A carriage runs on two round guide shafts, each on its own slotted beam. Under one shaft lies a gear rack 10 mm thick. The other shaft needs a seat at the same height.

- Beam: flat top 45 mm wide, with a 10 mm slot along its middle that takes nuts up to M8.
- Shaft support: 2997 mm long and 40 mm wide, flat underneath. It is held by M4 screws 14 mm each side of the centre line, at 13 even stations from 25 mm off one end to 25 mm off the other.
- The support covers the whole top, so nothing may stand above it.
- One guide block presses with up to 1073 N and lifts with up to 740 N.
- The support is aligned after this part is fixed.
- Indoor use, with spilled drinks and cleaning spray; 500 a year.

The part is a spacer that also holds threads, so a flat aluminium bar of 40 x 10 mm does the job with no machining of its faces. It is sawn to 2997 mm, then drilled, countersunk and tapped in a jig.

Twelve countersunk M5 holes run along the centre line, over the beam's slot, at a pitch of 250 mm. Their heads sit 0.2 mm below the surface, so the shaft's support lies flat over them.

The 26 M4 threads go right through, which gives the full 10 mm for thread and lets chips fall out. If the nearest pair takes a block's whole lift, each screw sees 370 N. Because the support has its own screws, it can be loosened and aligned while the strip stays tight on the beam. The strip is anodised black.

The model, in build123d:

```python
"""Rail strip."""

import math
from types import SimpleNamespace as Sizes
from build123d import *

CLEAR = {2: 2.4, 3: 3.4, 4: 4.5, 5: 5.5, 6: 6.6, 8: 9}
SUNK_HEAD = 2.24  # ISO 10642: head over thread diameter
RACK = Sizes(module=2, teeth=477, screws=12, thick=10, start=-1030, back=20, pitch_line=30)
TRACK = RACK.teeth * math.pi * RACK.module
SUPPORT = Sizes(width=40, flange=2.5, web=9, screws=14, hole=5, slot=9, stations=13, first=25)  # the wide holes let the carriage set the gauge, and slots take up the errors of pitch
PLATE = 8


def outline(*corners):
    """A face through corners (u, v); a third number chamfers that corner."""
    points = []
    for before, here, after in zip(corners[-1:] + corners[:-1], corners, corners[1:] + corners[:1]):
        p = Vector(here[:2])
        points += [p + (Vector(q[:2]) - p).normalized() * here[2] for q in (before, after)] if len(here) > 2 else [p]
    face = Face(Wire.make_polygon(points))
    return face if face.normal_at().Z > 0 else Face(Wire.make_polygon(points[::-1]))


def half_section(*corners):
    """The sketch (radius, z) of a turned piece."""
    return Plane.XZ * outline(*corners)


def hole_form(*steps):
    """A hole that goes down from z = 0 through steps (diameter, depth)."""
    end = [(0, -steps[-1][1])] if steps[-1][0] else []
    return Solid.revolve(half_section((0, -steps[0][1]), *[(d / 2, -z) for d, z in steps], *end), 360, Axis.Z)


def plain(d, depth):
    return hole_form((d, 0), (d, depth))


def countersunk(m, depth, below=0):
    head = SUNK_HEAD * m + 2 * below
    return hole_form((head, 0), (CLEAR[m], (head - CLEAR[m]) / 2), (CLEAR[m], depth))


def holes(form, places):
    with Locations(*places):
        add(form, mode=Mode.SUBTRACT)


def grid(xs, ys, z=PLATE):
    return [Pos(x, y, z) for x in xs for y in ys]


def both(size):
    return -size, size


TRACK_SCREWS = [TRACK * (k + 0.5) / RACK.screws for k in range(RACK.screws)]


def support_screws(z):
    return grid(both(SUPPORT.screws), [SUPPORT.first + (TRACK - 2 * SUPPORT.first) * k / (SUPPORT.stations - 1) for k in range(SUPPORT.stations)], z)


def track_holes():
    """Rack and strip are screwed to their beams, and carry the guide rails."""
    holes(countersunk(5, RACK.thick, 0.2), grid([0], TRACK_SCREWS, RACK.thick))
    holes(plain(4, RACK.thick), support_screws(RACK.thick))


with BuildPart() as strip:
    Box(SUPPORT.width, TRACK, RACK.thick, align=(Align.CENTER, Align.MIN, Align.MIN))
    track_holes()

result = strip.part
```
